Outer housing of a countertop kitchen machine: top, front and both sides. Wiped wet daily; lowered over the finished inside.

Datum: table, middle of the front; x left, y rear, z up.
- Frame: x ±228, y 1 to 449. Tapping screws, 4.8 mm, at z 30: front x ±213; sides y 225, 430.
- Inner ledge under the top: z 194.
- Post 25 × 40, y 77, travelling x −40 to 180. A soft sheet lies on the top, moves with the post and keeps its slot covered.
- Column: x −155 to 58, y 266 to 367; a 248 × 138 collar round it is welded on, centred (−60, 315).
- Top buttons, 22.3 holes: x 102 and 165, y 318 and 377.
- Left wall (y, z): stop button (352, 124); switch 30 × 64 (305, 106), M4 screws 84 apart.
- Handles, both sides, (222, 160): M4 at (±42, 18), (0, 14), (±24, −20); 200 N each, backed inside.
- M5 top screws: y 437, x ±75, ±209; (−209, 194).
- Right-wall earth stud, M5: (420, 150).
- Rear panel face: y 450.

400 yearly.

A wet, visible housing that workers wipe should have no paint to chip and few seams. I make it from one laser-cut blank of 1 mm 304, bent with a 2 mm inside radius. The sides are bent first, then the front between them, so only the two front corners are welded. It is then polished.

The inside is 458 mm wide, 1 mm clear of the frame on each side, so it can be lowered on.

The post's slot is 255 × 55 mm, 5 mm longer than the travel needs at each end. The column's opening is 238 × 126 mm, which leaves a 5 to 6 mm rim under the collar for welding.

At the rear the top turns 12 mm down, 2 mm outside the panel's face, so water drips off instead of running in. Exposed cut edges are broken by 0.25 mm for the hands that wipe them.

CAD program (build123d, mm):

```python
"""Shell."""

import math
from build123d import *

BOX_W, BOX_D, BOX_H, FOOT_H = 460, 450, 180, 15
SKIN, SKIN_R = 1, 2                                 # stainless sheet and its inside bend radius
EDGE_BREAK = 0.25                                   # brushed onto the cut edges of sheet pieces that are handled and too large to tumble
DECK = FOOT_H + BOX_H
WALL_X = BOX_W / 2 - SKIN                           # inner face of a side wall
SLOT_Y, SLOT_L, SLOT_W = 72, 255, 55                # deck slot for the post
BUTTONS = [(102, 377), (102, 318), (165, 377), (165, 318)]          # stop (red), start, up, down
PANEL_HOLE = 22.3
STOP_Y, STOP_Z = 352, 124
HANDLE_Y = 222
HANDLE_Z = 160
HANDLE_HOLES = [(-42, 18), (42, 18), (0, 14), (-24, -20), (24, -20)]
SWITCH_Y = 305
SWITCH_Z = 106
SWITCH_PITCH = 84
DECK_SCREW_X, DECK_SCREW_Y = 209, 437
DECK_SCREWS = [(x, DECK_SCREW_Y) for x in (-DECK_SCREW_X, -75, 75, DECK_SCREW_X)]
PARTITION_SCREW = (-DECK_SCREW_X, 194)
DRIP_LIP = 12
SHELL_BOND_AT = (420, 150)                          # on the right wall, just inside the rear opening
WALL_SCREW_X, WALL_SCREW_Y, WALL_SCREW_Z, WALL_HOLE = 213, 205, 30, 6.5       # from the middle of each wall
BODY_X = -60
PEDESTAL_W = 248
PEDESTAL_D = 138
PEDESTAL_Y = 315
TRAVERSE = (-105, 115)
POST_X = 65


def toward(length, degrees):
    return length * math.cos(math.radians(degrees)), length * math.sin(math.radians(degrees))


SLOT_X = POST_X + sum(TRAVERSE) / 2
CLEAR = {3: 3.4, 4: 4.5, 5: 5.5, 6: 6.6, 8: 9}      # clearance holes
UP, DOWN = (Align.CENTER, Align.CENTER, Align.MIN), (Align.CENTER, Align.CENTER, Align.MAX)


def strip(t, start, heading, *moves):
    """The section of a bent sheet. A move is a straight length or a bend (degrees to the left, inside radius); the metal lies left of the path."""
    def path(left):
        at, way, edges = Vector(*start) + Vector(*toward(left, heading + 90)), heading, []
        for move in moves:
            if isinstance(move, tuple):
                turn, radius = move[0], move[1] + (t - left if move[0] > 0 else left)
                normal = math.copysign(90, turn)
                centre = at + Vector(*toward(radius, way + normal))
                half, end = (centre + Vector(*toward(radius, way - normal + turn * k)) for k in (0.5, 1))
                edges.append(Edge.make_three_point_arc(at, half, end))
                at, way = end, way + turn
            else:
                edges.append(Edge.make_line(at, at := at + Vector(*toward(move, way))))
        return edges

    a, b = path(0), path(t)
    face = Face(Wire([*a, Edge.make_line(a[-1] @ 1, b[-1] @ 1), *b, Edge.make_line(b[0] @ 0, a[0] @ 0)]))
    return face if face.normal_at().Z > 0 else -face


def channel(width, depth, t, r):
    """A U with its back on y = 0 and its legs toward -y."""
    return strip(t, (width / 2, -depth), 90, depth - r - t, (90, r), width - 2 * (r + t), (90, r), depth - r - t)


def holes(plane, points, d, depth=None):
    """Round holes, sunk from the plane against its normal, or right through."""
    with BuildPart(mode=Mode.PRIVATE) as drills:
        with Locations(plane), Locations(*points):
            Cylinder(d / 2, depth or 1500, align=DOWN if depth else Align.CENTER)
    return drills.part


def shifted(points, by):
    return [(x + by[0], y + by[1]) for x, y in points]


def shell_blank():
    bend = SKIN + SKIN_R
    with BuildPart() as part:
        with BuildSketch(Plane.XZ.offset(-bend)), Locations((0, DECK)):               # deck and side walls
            add(channel(BOX_W, BOX_H, SKIN, SKIN_R))
        extrude(amount=bend - BOX_D)
        with BuildSketch(Plane.YZ):                                                   # front wall and drip lip
            add(strip(SKIN, (bend + 5, DECK), 180, 5, (90, SKIN_R), BOX_H - bend))
            add(strip(SKIN, (BOX_D - 5, DECK - SKIN), 0, 5, (-90, SKIN_R), DRIP_LIP - bend))
        extrude(amount=BOX_W / 2 - bend, both=True)
        with Locations((0, SKIN / 2, FOOT_H)):                                        # the walls stop 0.5 apart at the front corners, and the weld fills the gap
            Box(BOX_W, SKIN, BOX_H - bend - 2, align=UP)
        with Locations(*[(side * (WALL_X + SKIN / 2), SKIN + 5.5, FOOT_H) for side in (-1, 1)]):
            Box(SKIN, 10, BOX_H - bend - 2, align=UP)
        with BuildSketch(Plane.XY.offset(DECK)):
            with Locations((SLOT_X, SLOT_Y)):
                RectangleRounded(SLOT_L, SLOT_W, 1)
            with Locations((BODY_X, PEDESTAL_Y)):
                RectangleRounded(PEDESTAL_W - 10, PEDESTAL_D - 12, 5)
            with Locations(*BUTTONS):
                Circle(PANEL_HOLE / 2)
            with Locations(*DECK_SCREWS, PARTITION_SCREW):
                Circle(CLEAR[5] / 2)
        extrude(amount=-SKIN, mode=Mode.SUBTRACT)
        with BuildSketch(Plane.YZ.offset(BOX_W / 2)):
            with Locations((STOP_Y, STOP_Z)):
                Circle(PANEL_HOLE / 2)
            with Locations((SWITCH_Y, SWITCH_Z)):
                RectangleRounded(30, 64, 3)
                with GridLocations(0, SWITCH_PITCH, 1, 2):
                    Circle(CLEAR[4] / 2)
        extrude(amount=-SKIN, mode=Mode.SUBTRACT)
        add(holes(Plane.YZ.offset(-WALL_X), [SHELL_BOND_AT], CLEAR[5], SKIN), mode=Mode.SUBTRACT)
        add([holes(Plane.YZ, shifted(HANDLE_HOLES, (HANDLE_Y, HANDLE_Z)), CLEAR[4]), holes(Plane.YZ, [(BOX_D / 2 + y, WALL_SCREW_Z) for y in (0, WALL_SCREW_Y)], WALL_HOLE),
             holes(Plane.XZ, [(x, WALL_SCREW_Z) for x in (-WALL_SCREW_X, WALL_SCREW_X)], WALL_HOLE)], mode=Mode.SUBTRACT)
    return part.part


blank = shell_blank()
t = SKIN
welded = lambda at: at.Y < 2 * (SKIN + SKIN_R) and at.Z > DECK - DRIP_LIP

with BuildPart() as part:
    add(blank)
    cut = part.faces().filter_by(lambda face: 2 * face.area / face.outer_wire().length < t and not welded(face.center()))
    rims = {edge for face in part.faces() - cut for edge in face.edges()}
    chamfer([edge for face in cut for edge in face.edges() if edge in rims and not (edge.is_closed and edge.radius < PANEL_HOLE)], EDGE_BREAK)

result = part.part
```
